Compressed air at 4 bar has to be formed into a narrow jet that strips molten solder from a soldering tip. The nozzle screws into an M5 hole that runs straight through a 12 mm thick aluminium block, and an air elbow takes up 4 mm of the same hole from the other side; the tip stands on the hole's axis, 30 mm from the block's face, and a clear gap of at least 15 mm must remain in front of the nozzle. Solder spatter and flux reach it, and 300 are required per year.

A jet holds together best from a short, small bore with a wide supply behind it. The outlet is 1.5 mm and the feed bore 2.5 mm, which has 2.8 times the area, so most of the pressure drop happens at the outlet.

The nozzle stands 10 mm out of the block, which leaves 20 mm to the tip. Its 8 mm head seats on the block's face, then narrows in a cone to 3.2 mm at the mouth, where little surface remains for spatter to settle on.

The M5 end is 4.5 mm long, with an undercut so that the head seats fully. With the elbow's 4 mm it uses 8.5 of the 12 mm, so the two never meet.

Brass turns fast and does not rust. The head is round without flats, so the nozzle is tightened by hand.

CAD program (build123d, mm):

```python
"""Air nozzle."""

from build123d import *

CUT = Mode.SUBTRACT


def outline(points, plane=Plane.XY, holes=()):
    """A sketch through corners (x, y) or (x, y, radius), less such holes."""
    with BuildSketch(plane) as sketch:
        for corners, mode in [(points, Mode.ADD), *[(hole, CUT) for hole in holes]]:
            area = sum(a[0] * b[1] - b[0] * a[1] for a, b in zip(corners, corners[1:] + corners[:1]))
            Polygon(*[c[:2] for c in corners[::1 if area > 0 else -1]], align=None, mode=mode)
            for x, y, radius in [c for c in corners if len(c) == 3 and c[2]]:
                fillet(sketch.vertices().sort_by_distance((x, y, 0))[0], radius)
    return sketch.sketch


profile = [(1.25, -4.5), (2.1, -4.5), (2.5, -4.1), (2.5, -1.3), (2, -1.3), (2, 0), (4, 0), (4, 4), (1.6, 10), (0.75, 10), (0.75, 4.3), (1.25, 4)]

with BuildPart() as piece:
    revolve(outline(profile, Plane.XZ), Axis.Z)

result = piece.part
```
